This flat backbone of a small quadcopter joins four motors, a stack of circuit boards and a battery; 250 are needed a year for dry indoor flying. From the craft's centre, x forward, the motors stand at (±46, ±46) mm, each on four M2 screws at 6 mm along x and y with a 6 mm shaft clearance, and a 2.5 mm dowel is pressed in 57.55 mm out on each diagonal; the boards use M3 screws on a 30.5 mm square, a 7 mm post for the battery lead hangs on an M3 screw at (0, 25.8), a 27 x 17 mm speed controller lies under each arm 44 mm out, and a 24 x 20 mm transmitter hangs at x = -49 with its cable tied at x = -63.6. Each motor pulls up with 3.2 N, while a 13 x 1 mm strap holds a 30 mm wide battery underneath and three thin leads pass up near x = -30.

Four loaded points on two diagonals suggest an X cut from one sheet. I choose 3 mm phenolic laminate, drilled and routed, with the dowel holes reamed to 2.48 mm for the press fit.

The arms are 18 mm wide, enough to cover the speed controllers. The weakest section runs across the middle at x = 0, where the window and both strap slots leave 21 mm of the 40 mm waist: 2 × 3.2 N × 46 mm on 21 x 3 mm gives 9 MPa, low for this laminate. Through a board screw hole, 3.2 N × 43.5 mm on 14.8 x 3 mm gives 6 MPa.

Two strap slots, 16.5 x 3.5 mm, lie 30 mm apart to match the battery's width. A tail reaches x = -67, past the cable's tie, and narrows from 14 to 11 mm. The 14 x 6 mm slot ahead of the transmitter passes the leads. The ear at the post is 6.8 mm wide, slightly narrower than the post, so the battery lead bears on the post and not on a cut edge. There is also a 12 mm square window in the middle.

CAD program (FreeCAD, mm):

```python
"""Frame plate."""

import FreeCAD as App
import Part
from FreeCAD import Vector
from math import cos, radians, sin, sqrt

SPACING = 92
ARM = SPACING / sqrt(2)
DOWEL_D = 2.5
DOWEL_X = -7.5
DOWEL_PRESS = 0.02
SHAFT_ROOM = 6  # the shaft's end turns in it
MOTOR_PCD = 12
PLATE_T = 3
ARM_W, TIP_W, TIP_OUT, TIP_BEVEL = 18, 8, 14.5, 5
WAIST = 40
TAIL_W, TAIL_STEP, TAIL_TIP_W, TAIL_END = 14, 50, 11, 67
PLATE_FILLET, PLATE_CORNER = 2.5, 2
WINDOW = 12
STRAP_SLOT_L, STRAP_SLOT_W = 16.5, 3.5
WIRE_SLOT_X, WIRE_SLOT_L, WIRE_SLOT_W = -29, 14, 6
M2_CLEAR, M3_CLEAR = 2.2, 3.2
STACK = 30.5
BOARD = 36
LEAD_POST_Y = 25.8
LEAD_POST_D = 7
BATTERY_W = 30


def polar(r, angle):
    return Vector(r * cos(radians(angle)), r * sin(radians(angle)), 0)


def stack_holes():
    return [Vector(x, y, 0) for x in (-STACK / 2, STACK / 2) for y in (-STACK / 2, STACK / 2)]


def prism(points):
    """A polygon through the plate's thickness."""
    corners = [Vector(x, y, -PLATE_T) for x, y in points]
    return Part.Face(Part.makePolygon(corners + corners[:1])).extrude(Vector(0, 0, PLATE_T))


def slot(start, end, width):
    """A slot through the plate's thickness, between the centres of its round ends."""
    a, b = Vector(start[0], start[1], -PLATE_T), Vector(end[0], end[1], -PLATE_T)
    along = (b - a).normalize() * (width / 2)
    across = Vector(-along.y, along.x, 0)
    wire = Part.Wire([
        Part.LineSegment(a - across, b - across).toShape(),
        Part.Arc(b - across, b + along, b + across).toShape(),
        Part.LineSegment(b + across, a + across).toShape(),
        Part.Arc(a + across, a - along, a - across).toShape(),
    ])
    return Part.Face(wire).extrude(Vector(0, 0, PLATE_T))


def slot_overall(x, y, length, width):
    reach = (length - width) / 2
    return slot((x - reach, y), (x + reach, y), width)


def hole(centre, radius):
    return Part.makeCylinder(radius, PLATE_T, centre - Vector(0, 0, PLATE_T))


def upright_edges(shape):
    return [e for e in shape.Edges if e.BoundBox.ZLength > PLATE_T / 2]


def round_corners(plate, inside, outside):
    """Fillets the inside and the outside corners of the plate's outline."""
    hollow, proud = [], []
    for e in upright_edges(plate):
        p = e.CenterOfMass
        around = sum(plate.isInside(p + polar(0.2, a), 1e-6, True) for a in range(5, 360, 10))
        if around > 18:
            hollow.append(e)
        elif around < 18:
            proud.append(p)
    plate = plate.makeFillet(inside, hollow)
    corners = [e for e in upright_edges(plate) if any((e.CenterOfMass - p).Length < 1e-4 for p in proud)]
    return plate.makeFillet(outside, corners)


def make_frame_plate():
    """Its top is z = 0."""
    tip = ARM + TIP_OUT
    arm = prism([(0, -ARM_W / 2), (tip - TIP_BEVEL, -ARM_W / 2), (tip, -TIP_W / 2), (tip, TIP_W / 2), (tip - TIP_BEVEL, ARM_W / 2), (0, ARM_W / 2)])
    arm_angles = (45, 135, 225, 315)
    arms = [arm.rotated(Vector(0, 0, 0), Vector(0, 0, 1), a) for a in arm_angles]
    middle = Part.makeBox(BOARD, WAIST, PLATE_T, Vector(-BOARD / 2, -WAIST / 2, -PLATE_T))
    side = [(0, TAIL_W / 2), (-TAIL_STEP, TAIL_W / 2), (TAIL_TIP_W - TAIL_W - TAIL_STEP, TAIL_TIP_W / 2), (-TAIL_END, TAIL_TIP_W / 2)]
    tail = prism(side + [(x, -y) for x, y in side[::-1]])
    post = slot((0, 0), (0, LEAD_POST_Y), LEAD_POST_D - 0.2)  # the lead bears on its post, not on this edge
    plate = middle.multiFuse(arms + [tail, post]).removeSplitter().Solids[0]
    plate = round_corners(plate, PLATE_FILLET, PLATE_CORNER)

    window = Part.makeBox(WINDOW, WINDOW, PLATE_T, Vector(-WINDOW / 2, -WINDOW / 2, -PLATE_T))
    cuts = [window.makeFillet(PLATE_CORNER, upright_edges(window))]
    for y in (-BATTERY_W / 2, BATTERY_W / 2):
        cuts.append(slot_overall(0, y, STRAP_SLOT_L, STRAP_SLOT_W))
    cuts.append(slot_overall(WIRE_SLOT_X, 0, WIRE_SLOT_L, WIRE_SLOT_W))

    for p in stack_holes():
        cuts.append(hole(p, M3_CLEAR / 2))
    cuts.append(hole(Vector(0, LEAD_POST_Y, 0), M3_CLEAR / 2))
    for a in arm_angles:
        cuts.append(hole(polar(ARM + DOWEL_X, a), (DOWEL_D - DOWEL_PRESS) / 2))
        motor = polar(ARM, a)
        cuts.append(hole(motor, SHAFT_ROOM / 2))
        for b in (0, 90, 180, 270):
            cuts.append(hole(motor + polar(MOTOR_PCD / 2, b), M2_CLEAR / 2))
    return plate.cut(cuts)


result = make_frame_plate()
Part.show(result)
```
